A laboratory vehicle has thin sheet covers and a tubular bumper. Both are screwed from outside into small brackets under its horizontal steel plates.

Datum: the axis of the cover's screw, where it meets the cover's inner face.

- The plate's underside lies 21 mm above the datum. It has two M5 threads, 14 mm apart and centred on the datum, 19 mm in from the cover.
- The cover is held by one M5 screw, which reaches 6.5 mm past its inner face. There is no access from behind.
- Worst load: the vehicle pushes its bumper against a wall, with 320 N inward at the screw.
- Indoor air, occasional damp wiping.
- 2640 a year, all alike.

With 22 in each vehicle, the bracket should need almost no work. It is a 30 mm slice of 30 × 30 × 5 mm steel angle: sawn, drilled and tapped in a jig, then zinc plated. The angle already has the two faces at right angles, so nothing is folded.

The 5 mm leg is thick enough to take the M5 thread directly. No nut is needed where nobody can reach. Two 5.5 mm holes in the upper leg let the bracket shift a little before it is tightened, and two screws stop it from turning.

The push bends the upright leg where it meets the upper one, 16 mm above the screw: 320 × 16 / (30 × 5² / 6) = 41 MPa. That is well inside what S235 bears. The leg ends 9 mm below the screw, which leaves 6.5 mm of metal under the thread.

The model, in CadQuery:

```python
"""Cover bracket."""

import cadquery as cq

SLOT_Z = 175
BUMPER_Z = 154
MAIN_Z = SLOT_Z
BRACKET_LEG, BRACKET_T, BRACKET_W, BRACKET_DROP = 30, 5, 30, MAIN_Z - BUMPER_Z  # drop: from the plate to the cover's screw
CLEARANCE = {3: 3.4, 4: 4.5, 5: 5.5, 6: 6.6, 8: 9}

BRACKET_SCREWS = [(x, -19) for x in (-7, 7)]


def make_cover_bracket():
    """A slice of angle. The origin is the screw that holds the cover; y is up."""
    top = BRACKET_DROP
    bracket = (
        cq.Workplane("YZ")
        .polyline([
            (top - BRACKET_LEG, 0),
            (top, 0),
            (top, -BRACKET_LEG),
            (top - BRACKET_T, -BRACKET_LEG),
            (top - BRACKET_T, -BRACKET_T),
            (top - BRACKET_LEG, -BRACKET_T),
        ])
        .close()
        .extrude(BRACKET_W / 2, both=True)
    )
    cover_hole = cq.Workplane("XY").circle(5 / 2).extrude(-BRACKET_T)
    screw_holes = (
        cq.Workplane("XZ", origin=(0, top - BRACKET_T, 0))
        .pushPoints(BRACKET_SCREWS)
        .circle(CLEARANCE[5] / 2)
        .extrude(-BRACKET_T)
    )
    return bracket.cut(cover_hole).cut(screw_holes)


result = make_cover_bracket()
```
